Two upright legs, 25.5 mm either side of the middle, hold the nose wheel of a training UAV; 120 a year. Above the axle's centre each one carries a 4 mm brace plate with an 8.1 mm hole, which must clear the 110 mm tyre, and ends in a crown whose underside is at 121.5 mm: an 8 mm socket 9 deep, then a 6.1 mm hole through the last 3 mm, for an M6 lock nut 7 mm high. At the bottom an M5 screw clamps the leg against a spacer 21.5 mm from the middle; the tyre is 36 mm wide. In a hard landing each leg takes 160 N upward and 128 N of drag at the axle, on wet grass.

The drag bends the leg most where it enters the crown: 128 N x 121.5 mm = 15.6 N m. The socket fixes 8 mm there, so the stress is 315 MPa. Aluminium 6061 would bend; alloy steel doesn't.

It is turned between collet and centre. The upper part, 7.95 mm, sits 9 mm deep in the socket, which takes the bending, so the M6 thread above only clamps. That thread is 12 mm long, enough for 3 mm of crown and the nut.

Below, the leg is 10 mm thick. The step at 61.5 mm seats the brace 6.5 mm above the tyre, and beside the tyre 2.5 mm stay free. At the axle two flats are milled 8 mm apart, so that spacer and screw head bear squarely, and a 5.2 mm hole is drilled between them.

Nickel plating of 8 µm slows rust.

CAD program (CadQuery, mm):

```python
"""Fork leg."""

from math import cos, radians
import cadquery as cq

LEFT, RIGHT = 1, -1
SIDES = (LEFT, RIGHT)
RUN = 0.05  # play of turned fits, off the shaft
DOWN_THRUST = 4
NOSE = cq.Location((420, 0, 416), (0, DOWN_THRUST, 0))
NOSE_TYRE = (110, 36)
LEG_X = 14
STROKE = 25
TRAIL = 9
LEG_Z = (-150, 106)
ROD_BUSH = (14, 12, 20, 1)
BUFFER, BUFFER_SQUEEZE = (18, 12), 5  # rubber ring on the piston rod, for the end of the stroke: diameter, length
SOCKET_L = 45
CROWN_T = 12
FORK_D = 10
FORK_ROD = 8
FORK_STUD = 6
FORK_FLAT = 4
FORK_EYE = 8
BRACE_Z = -300
FORK_SEAT = 9  # each leg stands so deep in the crown, so that its thread only clamps


def spot(at, x=0, y=0, z=0):
    return cq.Vector(*(at * cq.Location((x, y, z))).toTuple()[0])


LEG = NOSE * cq.Location((LEG_X, 0, 0))
SOCKET_TOP = LEG_Z[0] - ROD_BUSH[3] - STROKE - BUFFER[1] + BUFFER_SQUEEZE
CROWN_TOP = SOCKET_TOP - SOCKET_L
NOSE_AXLE_Z = (NOSE_TYRE[0] / 2 - spot(LEG, -TRAIL).z) / cos(radians(DOWN_THRUST))


def fork_leg_profile():
    brace, seat, tip = (z - NOSE_AXLE_Z for z in (BRACE_Z, CROWN_TOP - CROWN_T + FORK_SEAT, CROWN_TOP + 9))
    r, rod, stud = FORK_D / 2, (FORK_ROD - RUN) / 2, FORK_STUD / 2
    return [(0, -FORK_EYE), (r - 0.5, -FORK_EYE), (r, 0.5 - FORK_EYE), (r, brace), (rod, brace), (rod, seat), (stud, seat), (stud, tip - 0.7), (stud - 0.7, tip), (0, tip)]


flats = (
    cq.Workplane("XY")
    .pushPoints([(0, side * (FORK_FLAT + 8) / 2) for side in SIDES])
    .box(16, 8 - FORK_FLAT, 2 * FORK_EYE)
)
bore = cq.Workplane("XZ").circle(5.2 / 2).extrude(FORK_D, both=True)

result = (
    cq.Workplane("XZ")
    .polyline(fork_leg_profile())
    .close()
    .revolve(360, (0, 0, 0), (0, 1, 0))
    .cut(flats)
    .cut(bore)
)
```
